This is the underside of a drone's motor pod, and it carries the whole unit on the arm. Heights are from its flat outer face, x runs along the arm from the rotor's axis. It meets an 86 mm upper shell at 12.5 mm, with four M2.5 screws on a 53.4 mm square and two 2.5 mm dowels at x 42.5, y ±15. A 1 mm silicone cord in a groove of the upper shell, inside the screws, seals on this part's flat rim. A 30 mm carbon tube lies at 12.5 mm height from x 60.8 outward, under a cap with M3 screws at x 73 and 86, y ±19. A soft lead grommet, 15 × 11 mm, is squeezed into a 14 × 10 mm hole at x 55.5 to 58.5. Boards rest at 7.3 mm on M2 screws at (±15, ±29.5) and (−31.5, ±18.5). Six switches centred on x 1.2, faces at 6.6 mm, shed 19 W. A 29.6 × 7 mm lens crosses at x −32. Worst load is 100 N with 7 N m; rain, IP45; 1,200 a year.

The shell must be a sealed tray, a heat sink and a bracket at once. At 1,200 a year I mill it from 6061 and anodise it, which avoids large casting dies.

The floor is 1.5 mm and the round wall 2 mm. Under the switches a plateau rises to 5.5 mm, which leaves 1.1 mm for a soft thermal pad. From outside, nine slots of 1.2 mm and six cross grooves of 4.2 mm, all 4 mm deep, cut it into pins with 1.5 mm of metal above.

The saddle is bored to the tube's 30 mm. At its root the moment is 100 × 0.0608 + 7 = 13 N m, so the inside corner has a 2.3 mm radius, and the bore starts that much before the tube's end. Lugs 6.6 mm wide hold 8.5 mm of M3 thread each. The cover screws' heads sink into 5 mm bores, 6.5 mm deep.

The model, in CadQuery:

```python
"""Lower shell."""

import math
import cadquery as cq

POD_R = 43
SPLIT = 12.5  # the shells meet in the plane of the arm's axis
WALL_TOP = 19
SEAT, SEAT_R = 36, 30.5  # the motor stands here, on a cone
SHOULDER_ROUND = 4
SLEEVE_R, MOUTH = 16.5, 95
BLEND = 15
RAMP_X, RAMP_R = 47, 18  # the face sweeps down to the sleeve, whose underside is at z = -4
FACE_CHAMFER = 0.8
ROOM_R = 41
FLOOR = 1.5
CORNER = 2.5  # inside corners of pockets
DOWEL_D = 2.5
DOWEL_SUNK = 3
DOWEL_PRESS = 0.02
DOWEL_PILOT_D, DOWEL_SPARE = 2.3, 0.6  # the drill goes this much deeper than the reamer
DOWELS = [(42.5, side * 15) for side in (1, -1)]
NECK_W = 22
BULKHEAD, BULKHEAD_T, BULKHEAD_HOLE = 55.5, 3, (14, 10)
SOCKET_END = BULKHEAD + BULKHEAD_T
LEAD_IN = 0.3
COVER_SQUARE, COVER_BOSS_D = 53.4, 7.5
COVER_BORE_D, COVER_BORE_DEPTH, COVER_HOLE_D = 5, 6.5, 2.9  # for ISO 4762 M2.5
COVER_SCREWS = [(sx * COVER_SQUARE / 2, sy * COVER_SQUARE / 2) for sx, sy in ((1, 1), (-1, 1), (-1, -1), (1, -1))]
TUBE_D = 30
ROOT_R = 2.3
LUG_X, LUG_Y, LUG_W = (73, 86), 19, 6.6
LUG_LOW = 4
LUG_HIGH = 18.5
MOUTH_CHAMFER = 0.5
LUGS = [(x, side * LUG_Y) for x in LUG_X for side in (1, -1)]
SINK_X, SINK_DEPTH = 1.2, 4
SLOTS, SLOT_PITCH, SLOT_W, SLOT_L = 9, 2.9, 1.2, 37.6
GROOVES, GROOVE_PITCH, GROOVE_W = 6, 5.4, 4.2
SINK_W = (SLOTS - 1) * SLOT_PITCH + SLOT_W
SINK_WALL = 1.5
PLATEAU = SINK_DEPTH + SINK_WALL
PAD_T = 1.5
PAD_SQUEEZE = 0.4
LENS_X = -32
LENS_L = 29.6
LENS_W = 7
LENS_PLAY = 0.1
FET_H = 0.7
BOARD_Z = PLATEAU + PAD_T - PAD_SQUEEZE + FET_H
POST_D, POST_THREAD, POST_DRILLED = 5, 4.1, 4.8
BOARD_POSTS = [(sx * 15, sy * 29.5) for sx in (1, -1) for sy in (1, -1)]
LAMP_POSTS = [(-31.5, side * 18.5) for side in (1, -1)]


def level(z, x=0):
    """A horizontal workplane at height z."""
    return cq.Workplane("XY", origin=(x, 0, z))


def turned(*points):
    return cq.Workplane("XZ").polyline(points).close().revolve(360, (0, 0, 0), (0, 1, 0))


def milled(plan):
    """A pocket's outline as the cutter leaves it, with round corners."""
    wire = plan.faces().val().outerWire()
    return cq.Sketch().face(wire.offset2D(-CORNER)[0].offset2D(CORNER)[0])


def on_rim(edge):
    box = edge.BoundingBox()
    across = edge.geomType() == "LINE" and abs(edge.Center().y) < 0.01
    return box.zmax < 0.01 and box.xmax < SOCKET_END + 1 and not across


def pod_skin():
    """The outside of both shells and the clamp cap as one solid."""
    half = (
        cq.Sketch()
        .polygon([(0, -30), (POD_R, -30), (POD_R, WALL_TOP), (SEAT_R, SEAT), (0, SEAT), (0, -30)])
        .vertices(cq.selectors.NearestToPointSelector((POD_R, WALL_TOP, 0)))
        .fillet(SHOULDER_ROUND)
    )
    pod = (
        cq.Workplane(cq.Plane((0, 0, 0), (-1, 0, 0), (0, 1, 0)))
        .placeSketch(half)
        .revolve(360, (0, 0, 0), (0, 1, 0))
    )
    sleeve = cq.Workplane(cq.Plane((0, 0, SPLIT), (0, 0, -1), (1, 0, 0))).circle(SLEEVE_R).extrude(MOUTH)
    bend = RAMP_R * math.sqrt(0.5)
    below = (
        cq.Workplane("XZ")
        .moveTo(-60, 0)
        .lineTo(-60, -40)
        .lineTo(RAMP_X + RAMP_R, -40)
        .lineTo(RAMP_X + RAMP_R, -RAMP_R)
        .threePointArc((RAMP_X + bend, bend - RAMP_R), (RAMP_X, 0))
        .close()
        .extrude(60, both=True)
    )
    skin = pod.union(sleeve).edges("%BSPLINE").fillet(BLEND).cut(below)
    skin = skin.edges().filter(on_rim).chamfer(FACE_CHAMFER)
    for x in LUG_X:
        lugs = level(LUG_LOW, x).slot2D(2 * LUG_Y + LUG_W, LUG_W, 90).extrude(LUG_HIGH - LUG_LOW)
        skin = skin.union(lugs).union(lug_roots(x))
    return skin


def lug_roots(x):
    """The fillets between a pair of lugs and the sleeve."""
    reach = LUG_W / 2 + CORNER
    section = (
        cq.Sketch()
        .push([(0, SLEEVE_R - 1 + (CORNER + 1) / 2)])
        .rect(2 * reach, CORNER + 1)
        .reset()
        .push([(side * reach, SLEEVE_R + CORNER) for side in (1, -1)])
        .circle(CORNER, mode="s")
        .reset()
    )
    ring = cq.Workplane("XZ", origin=(x, 0, SPLIT)).placeSketch(section).revolve(360, (0, 0, 0), (1, 0, 0))
    return ring.intersect(
        level(LUG_LOW, x).box(4 * reach, 4 * LUG_Y, LUG_HIGH - LUG_LOW, centered=(True, True, False))
    )


def arm_socket():
    """The tube's socket with its lead-in and its round root. Its edges are broken where it meets the face at that height, so that they don't score the carbon."""
    r = TUBE_D / 2
    steps = [(SOCKET_END, 0), (SOCKET_END, r), (MOUTH - MOUTH_CHAMFER, r), (MOUTH + MOUTH_CHAMFER, r + 2 * MOUTH_CHAMFER), (MOUTH + MOUTH_CHAMFER, 0)]
    socket = (
        cq.Workplane("XZ", origin=(0, 0, SPLIT))
        .polyline(steps)
        .close()
        .revolve(360, (0, 0, 0), (1, 0, 0))
        .faces("<X")
        .edges()
        .fillet(ROOT_R)
    )
    mouth = cq.Sketch().rect(MOUTH, TUBE_D + 2 * LEAD_IN).vertices().fillet(ROOT_R + LEAD_IN)
    broken = (
        level(SPLIT, SOCKET_END - LEAD_IN + MOUTH / 2)
        .placeSketch(mouth)
        .extrude(2 * LEAD_IN, both=True, taper=45)
    )
    return socket.union(broken)


def bosses(plan, places, d):
    """Round bosses that run out into the pod's wall."""
    for x, y in places:
        plan = (
            plan.push([(1.2 * x, 1.2 * y)])
            .slot(0.4 * math.hypot(x, y), d, math.degrees(math.atan2(y, x)), mode="s")
            .reset()
        )
    return plan


def room_plan(posts=()):
    plan = bosses(cq.Sketch().circle(ROOM_R), COVER_SCREWS, COVER_BOSS_D)
    return milled(bosses(plan, posts, POST_D).clean())


def dowel_hole(d, depth):
    """A blind reamed hole that goes down from its origin."""
    r, pilot, drilled = d / 2, DOWEL_PILOT_D / 2, depth + DOWEL_SPARE
    return turned((0, 0), (0, -drilled - pilot * math.tan(math.radians(20))), (pilot, -drilled), (pilot, -depth), (r, -depth), (r, -LEAD_IN), (r + LEAD_IN, 0))


def tapped(d, pitch, thread, drilled, point=140):
    """A blind tapped hole that goes down from its origin."""
    core = (d - pitch) / 2
    return turned((0, 0), (0, -drilled - core / math.tan(math.radians(point / 2))), (core, -drilled), (core, -thread), (d / 2, -thread), (d / 2, 0))


shell = pod_skin().cut(level(SPLIT).box(300, 300, 100, centered=(True, True, False)))

# The room, above and below the tops of the boards' posts
shell = shell.cut(level(BOARD_Z).placeSketch(room_plan()).extrude(SPLIT))
lower_room = room_plan(LAMP_POSTS).push(BOARD_POSTS).circle(POST_D / 2, mode="s").reset()
shell = shell.cut(level(FLOOR).placeSketch(lower_room).extrude(BOARD_Z - FLOOR))
neck = (
    level(FLOOR, (SEAT_R + BULKHEAD) / 2)
    .rect(BULKHEAD - SEAT_R, NECK_W)
    .extrude(SPLIT)
    .edges("|Z")
    .fillet(CORNER)
)
bulkhead_hole = (
    cq.Workplane("YZ", origin=(BULKHEAD - 1, 0, SPLIT)).slot2D(*BULKHEAD_HOLE).extrude(BULKHEAD_T + 2)
)
shell = shell.cut(neck).cut(arm_socket()).cut(bulkhead_hole)

# Heat sink: a plateau inside, slotted and cross-cut from outside
plateau = (
    level(FLOOR, SINK_X)
    .rect(SLOT_L + 2 * SINK_WALL, SINK_W + 2 * SINK_WALL)
    .extrude(PLATEAU - FLOOR)
    .edges("|Z")
    .fillet(SINK_WALL)
)
slots = level(0, SINK_X).rarray(1, SLOT_PITCH, 1, SLOTS).slot2D(SLOT_L, SLOT_W).extrude(SINK_DEPTH)
grooves = level(0, SINK_X).rarray(GROOVE_PITCH, 1, GROOVES, 1).rect(GROOVE_W, SINK_W - SLOT_W).extrude(SINK_DEPTH)
shell = shell.union(plateau).cut(slots.union(grooves))

lens_window = level(0, LENS_X).slot2D(LENS_L + 2 * LENS_PLAY, LENS_W + 2 * LENS_PLAY, 90).extrude(FLOOR)
shell = (
    shell.cut(lens_window)
    .cut(level(0).pushPoints(COVER_SCREWS).circle(COVER_BORE_D / 2).extrude(COVER_BORE_DEPTH))
    .cut(level(0).pushPoints(COVER_SCREWS).circle(COVER_HOLE_D / 2).extrude(SPLIT))
)
for x, y in DOWELS:
    shell = shell.cut(dowel_hole(DOWEL_D - DOWEL_PRESS, DOWEL_SUNK).translate((x, y, SPLIT)))
for x, y in BOARD_POSTS + LAMP_POSTS:
    shell = shell.cut(tapped(2, 0.4, POST_THREAD, POST_DRILLED).translate((x, y, BOARD_Z)))
shell = shell.cut(level(LUG_LOW).pushPoints(LUGS).circle(3 / 2).extrude(SPLIT))  # M3

result = shell
```
